Under the tail rotor of a model helicopter hangs a guard of 2 mm stainless wire. Alone it would bend when the tail touches the ground. It needs a second leg.

All in one upright plane, measured from the guard's hole in the gearbox flange:
- The flange is 6 mm thick. A second 2.4 mm hole lies 12 mm behind the guard's.
- The guard starts 7 mm above the flange's middle and drops straight for 18 mm. It then turns 17.5° aft with a 6 mm radius and runs straight for 152 mm.
- Its foot is 72 mm behind its hole and takes about 5 N upward in a nose-high landing.
- The leg must come off the gearbox together with the guard.

Wet grass, fuel and oil. 1,000 a year.

The upward 5 N acts 72 mm behind the guard's hole. With a second leg 12 mm behind the first, that becomes a push of 5 x 72 / 12 = 30 N along the leg in place of most of the bending at the guard's hole. Below the leg's end, about 35 mm ahead of the foot, the guard still bends alone: 5 x 35 = 175 N mm, or 175 / 0.785 = 223 MPa. Soft 304 yields at about 205 MPa, so the guard's wire must be hard-drawn, and soft-soldered so that it stays hard.

Wire of 2 mm suits the hole and takes an M2 nut above and below the flange. Its free length of about 107 mm buckles at π² x 193,000 x 0.785 / 107² = 130 N, four times the load. Stainless 304 resists the wet and solders to the guard.

The leg drops 18 mm like the guard, then slants only 12°, so the two wires close on each other. After 98.5 mm they touch. A second bend of 5.5° lays the leg along the guard for 18 mm, which gives a long solder joint. All bends have a 6 mm radius and lie in one plane, so one simple bending jig makes the part.

The model, in CadQuery:

```python
"""Guard stay. The origin is the middle of its top end, 12 mm behind the guard's hole and 7 mm above the flange's middle; x points forward and y up."""

from math import cos, radians, sin
import cadquery as cq

M2 = 2
GUARD_D = M2
GUARD_XS = (-19, -31)
GUARD_R = 6
GUARD_STEM = 18
GUARD_SLANT = 17.5
STAY_SLANT, STAY_LAP = 12, 18


def ahead(point, length, angle):
    return point[0] + length * cos(radians(angle)), point[1] + length * sin(radians(angle))


def bent(start, heading, moves):
    """The centre line of a bent wire in the XY plane; moves are lengths, or (angle, radius) to the left."""
    path, point = cq.Workplane("XY").moveTo(*start), start
    for move in moves:
        if isinstance(move, tuple):
            angle, r = move
            left = 90 if angle > 0 else -90
            centre = ahead(point, r, heading + left)
            middle, end = (ahead(centre, r, heading - left + angle * share) for share in (0.5, 1))
            path = path.threePointArc(middle, end)
            heading += angle
        else:
            end = ahead(point, move, heading)
            path = path.lineTo(*end)
        point = end
    return path.wire()


STAY_RUN = ((GUARD_XS[0] - GUARD_XS[1]) * cos(radians(GUARD_SLANT)) - GUARD_D) / sin(radians(GUARD_SLANT - STAY_SLANT))
STAY_MOVES = (GUARD_STEM, (-STAY_SLANT, GUARD_R), STAY_RUN, (STAY_SLANT - GUARD_SLANT, GUARD_R), STAY_LAP)
d = GUARD_D
heading = -90
moves = STAY_MOVES

path = bent((0, 0), heading, moves)
result = cq.Workplane("XZ").circle(d / 2).sweep(path)
```
